- The door of a control cabinet that hangs beside a water-cutting machine.
- Datum: the cabinet's lower left outer corner, seen from the front. The cabinet is 748 wide and 912 high, with a plain front edge, 2 mm thick at the sides and 5 at top and bottom.
- Seal: foam strip, 10 wide and 6 thick, inside the door; the cabinet's edge should press it to 4.
- Left: a continuous hinge, with its pin 22 behind the front edge and a knuckle 5.5 across. Its leaves need a 4 mm gap beside the cabinet; one is welded to the cabinet, the other to the inside of the door's rim.
- Right: two quarter-turn latches in 22.5 mm holes, at 712 across, 96 and 816 up.
- Main switch handle in a 22.5 mm hole, at 114 across, 236 up.
- Earth: the cabinet holds 460 V, so the door has its own earth lead, on an M6 stud welded to its inner face at 26 across, 176 up.
- 12 a year.

A flat sheet this size would bow between the two latches and let the seal open. I fold a rim round all four sides, which stiffens it and sheds splashes past the joint. It is 2 mm DC01, laser-cut with its three holes and bent; a dozen a year need no tool. The hinge's leaf and the earth stud, which are not drawn here, are welded on before it is painted, and the stud and its flange are masked to stay bare.

The 4 mm hinge gap and the sheet on both sides make it 748 + 2 x 6 = 760 wide. Top and bottom have 2 mm of gap, which makes it 920 high.

The rim is 24 mm deep. The cabinet's edge stops 4 mm from the door's inner face, as the foam asks, so the rim overlaps the cabinet by 18 mm. It ends just over 1 mm short of the hinge's knuckle.

The corners of the rim stay open: the foam does the sealing, so welding and grinding them would gain nothing.

The part in CadQuery (millimetres):

```python
"""Cabinet door. The origin is the door's own lower left front corner: 6 to the left of the cabinet's corner, 4 below it and 6 in front of it. Y runs back, Z up."""

import cadquery as cq

SHEET = 2
DOOR_RIM = 24
LATCH_IN = 42
LATCH_UP = 100
BUTTON_HOLE = 22.5  # IEC 60947-5-1
CABINET = (760, 300, 920)
MAIN_SWITCH_AT = (120, 240)


def bent_block(x, y, z, bends, radius):
    """A block from the origin, with its two front edges along one axis rounded."""
    return cq.Workplane("XY").box(x, y, z, centered=False).edges(f"{bends} and <Y").fillet(radius)


def latch_places(size):
    return [(size[0] - LATCH_IN, z) for z in (LATCH_UP, size[2] - LATCH_UP)]


def box_door(size):
    w, _, h = size
    length = h - 4 * SHEET
    width = w - 4 * SHEET

    # front sheet with the left and right rims
    upright = (
        bent_block(w, DOOR_RIM, length, "|Z", 2 * SHEET)
        .cut(bent_block(w - 2 * SHEET, DOOR_RIM, length, "|Z", SHEET).translate((SHEET, SHEET, 0)))
        .translate((0, 0, 2 * SHEET))
    )
    # front sheet with the top and bottom rims
    level = (
        bent_block(width, DOOR_RIM, h, "|X", 2 * SHEET)
        .cut(bent_block(width, DOOR_RIM, h - 2 * SHEET, "|X", SHEET).translate((0, SHEET, SHEET)))
        .translate((2 * SHEET, 0, 0))
    )
    return upright.union(level)


result = (
    box_door(CABINET)
    .copyWorkplane(cq.Workplane("XZ"))
    .pushPoints([*latch_places(CABINET), MAIN_SWITCH_AT])
    .hole(BUTTON_HOLE, SHEET)
)
```
